- Holds a search coil close to the floor, below the circuit board of a robot car's metal detector.
- Datum: centre of the coil's lower face, z up (mm). The floor is at z = -8, and nothing may hang below z = 0.
- Coil: bore 34, outside 40, height 11, edges rounded 0.6, mass 17 g. It is fitted from below, and its upper end must come to rest at z = 11.
- Circuit board: lower face at z = 31.4, thickness 1.6, with two 2.3 holes at y = ±18.5. Nothing may stand out above it.
- No metal, which the coil would sense.
- A wall bump of 10 g puts 1.7 N sideways on the coil.
- Indoors, up to 40 °C. Quantity: 200 a year.

The coil must stop at a set height without a metal fastener, so the former is a stepped tube. Its lower spigot is 33.7 mm across, 0.3 mm under the coil's bore, with a 0.4 mm chamfer to start the coil. Above it a 45 degree cone opens to 40 mm. The coil's rounded inner edge meets that cone just as its lower face comes level with the spigot's end. The cone only stops the coil on its way up, and the spigot is loose in the bore, so the coil is glued to the spigot; without glue it would drop to the floor.

The upper tube has a 3 mm wall, which gives a broad ring to glue to the board. Two 2 mm pegs, 1.4 mm long, enter the 2.3 mm holes and end 0.2 mm short of the board's far face. The bump's moment is only 1.7 N x 26 mm = 44 N mm at the board and less at the spigot, so a 1.6 mm spigot wall is enough.

PETG is non-metallic and stands 40 °C. Printed with the coil's end on the bed, the cone needs no support, and 200 a year would not repay a mould.

CAD program (build123d, mm):

```python
"""Coil former. It hangs from the sensor board by its rim and two pegs; the coil is slid up its spigot as far as the cone."""

import math
from build123d import *

SEAT_DEPTH = 1
TYRE_R = 33
LEAD_IN = 0.4
BOX_H = 22.4
MOUTH = 0.3
AXLE_Z = TYRE_R
DECK_Z = AXLE_Z + BOX_H / 2 - SEAT_DEPTH
PCB_T = 1.6
PAD_T = 2.2
COIL_D = 40
COIL_BORE = 34
COIL_H = 11
COIL_CORNER = 0.6
COIL_Z = 8
FORMER_WALL, FORMER_RIM, FORMER_PLAY, FORMER_PEG = 1.6, 3, 0.3, (2, 1.4)
FORMER_H = DECK_Z - PAD_T - PCB_T - COIL_Z
FORMER_PEGS = [(0, way * (COIL_D - FORMER_RIM) / 2) for way in (-1, 1)]
LOW = (Align.CENTER, Align.CENTER, Align.MIN)

spigot, rim = (COIL_BORE - FORMER_PLAY) / 2, COIL_D / 2
bore, cone = spigot - FORMER_WALL, COIL_H - FORMER_PLAY / 2 - COIL_CORNER * (2 - math.sqrt(2))
with BuildPart() as former:
    with BuildSketch(Plane.XZ):
        Polygon((bore, 0), (spigot - LEAD_IN, 0), (spigot, LEAD_IN), (spigot, cone), (rim, cone + rim - spigot), (rim, FORMER_H), (rim - FORMER_RIM, FORMER_H),
                (rim - FORMER_RIM, cone + rim - spigot), (bore, cone + FORMER_RIM - FORMER_WALL), align=None)
    revolve(axis=Axis.Z)
    with Locations(*[(x, y, FORMER_H) for x, y in FORMER_PEGS]):
        Cylinder(FORMER_PEG[0] / 2, FORMER_PEG[1], align=LOW)
    chamfer(former.edges().group_by(Axis.Z)[-1], MOUTH)

result = former.part
```
